At the outer end of a drone's motor housing, the roof and the removable floor need tying together at a fixed distance.

- Roof and floor have inner faces 31 mm apart.
- The roof is 2.5 mm thick and the floor 1.52 mm, each with a 3.4 mm hole on the part's axis.
- The floor comes off for repairs while the roof connection stays tight.
- The housing's open end is 6 mm from the axis, and nothing may stick out past it.
- The floor and its load pull with 5 N on a hard landing.
- Motor vibration is constant, and spray can enter.
- Every gram counts, as the part sits far out on an arm.
- 2,400 a year.

With only 5 N to carry, this is a spacer that happens to hold screws. I face it to 31 mm from quarter-inch 6061 bar, so the 6.35 mm outside needs no turning and stays well inside the 6 mm limit from the axis.

Each end is tapped M3 on its own, so the floor's screw can come out while the roof's stays in. Separate threads alone don't keep the roof's tight, though: the post is round, and a floor screw that sticks can turn it and slacken the roof's. Both screws need thread lock against the vibration anyway, so the roof's gets a high-strength grade, which makes it one with the post, and the floor's a medium one. A key in the roof's screw then holds the post still while the floor's is undone. The thread runs 7.5 mm deep in a hole drilled 9.5 mm. An M3 × 8 screw enters 5.5 mm through the roof and 6.5 mm through the floor, so neither bottoms.

About 11 mm of solid metal remains between the two holes. The wall around the thread is (6.35 − 3) / 2 = 1.7 mm, and the end face gives each sheet a flat ring to clamp on.

CAD program (CadQuery, mm):

```python
"""Box post."""

import math
import cadquery as cq

M3 = 3
M3_CORE = 2.5
M4 = 4
M4_CORE = 3.3
M5 = 5
M5_CORE = 4.2
BLIND = {M3: (M3_CORE, 7.5, 9.5), M4: (M4_CORE, 8.5, 11), M5: (M5_CORE, 8.5, 11.5)}  # core, thread depth, drilled depth
DRILL_POINT = 140
SPACER_D = 6.35
BOX_IN = 15.5


def blind_thread(size):
    """The room of a blind tapped hole that runs down from z = 0."""
    core, thread, depth = BLIND[size]
    point = core / 2 / math.tan(math.radians(DRILL_POINT / 2))
    return (
        cq.Workplane("XZ")
        .polyline([(0, 0), (0, -depth - point), (core / 2, -depth), (core / 2, -thread), (size / 2, -thread), (size / 2, 0)])
        .close()
        .revolve(360, (0, 0, 0), (0, 1, 0))
    )


length = 2 * BOX_IN

post = (
    cq.Workplane("XY")
    .circle(SPACER_D / 2)
    .extrude(length)
    .cut(blind_thread(M3).translate((0, 0, length)))
    .cut(blind_thread(M3).rotate((0, 0, 0), (1, 0, 0), 180))
)

result = post
```
